Two cables, 6 and 3 mm thick, cross a machine's floor in an open trough, and a moving switch flag passes just above. If a cable springs up, the flag catches it. Design what keeps them down.
- Datum: midpoint between two M3 threads in the floor, 27 apart along x; y to the rear.
- The trough is 13 wide and 7 deep, and crosses between the threads at about 58 degrees to x. Toward the rear it bends to the right, its middle line on a 36 radius about x 29.5, y -19; under the flag it lies at about 46 degrees and reaches x 15.6.
- The flag is 2 thick and travels along x at y 6, with its lower edge 5.5 above the floor.
- A switch stands to the left, from x -18.3.
- It comes off for service with a hex key.
- Indoors, no load beyond the cables' spring; 150 a year.

There's only 5.5 mm between floor and flag, so the cover has to be thin and flat. A plate of 1.5 mm stainless steel leaves 4 mm under the flag. A printed or moulded cover would need more thickness for the same stiffness.

It's a plain laser-cut blank, 34 x 16, with no bends. It reaches from y -4 to 12, so it covers the trough on both sides of the flag's path at y 6, and its left edge stays 1.3 mm clear of the switch. Its right edge, at x 17, lies 1.4 mm beyond the trough under the flag.

The two 3.4 mm holes sit near the front edge, so the flag passes behind the screw heads. The corners have a 2.5 mm radius, so they don't catch hands or cables during service. Laser cutting leaves the edges sharp, and the cables press up against the lower ones, so the blank is deburred all round on both faces. Stainless needs no coating.

CAD program (build123d, mm):

```python
"""Cable cover. Keeps the cables down in their trough, where the X flag passes over them.
The origin is the middle of the blank's underside, 4 behind the midpoint between the threads."""

import math
from build123d import *

LABEL_T = 1.5
LABEL_R = 2.5
COVER = (34, 16)
COVER_HOLES = [(-13.5, -4), (13.5, -4)]
CLEARANCE = {2.5: 2.9, 3: 3.4}
UP = (0, 0, 1)
RIGHT = (1, 0, 0)
REAR = (0, 1, 0)
HANG = (Align.CENTER, Align.CENTER, Align.MAX)
CUT = Mode.SUBTRACT


def place(point, normal=UP, across=None):
    """A location whose z axis is the normal."""
    return Plane(origin=point, z_dir=normal, x_dir=across or (REAR if normal[0] else RIGHT)).location


def on(normal, *points):
    return Locations(*[place(point, normal) for point in points])


def hole(d, depth, lead_in=0.0, point=False):
    Cylinder(d / 2, depth, align=HANG, mode=CUT)
    if lead_in:
        Cone(d / 2, d / 2 + lead_in, lead_in, align=HANG, mode=CUT)
    if point:
        with Locations((0, 0, -depth)):
            Cone(0, d / 2, d / 2 * math.tan(math.radians(20)), align=HANG, mode=CUT)


def label(size):
    with BuildPart() as plate:
        with BuildSketch():
            RectangleRounded(*size, LABEL_R)
        extrude(amount=LABEL_T)
    return plate.part


with BuildPart() as cover:
    add(label(COVER))
    with on(UP, *[(x, y, LABEL_T) for x, y in COVER_HOLES]):
        hole(CLEARANCE[3], LABEL_T)

result = cover.part
```
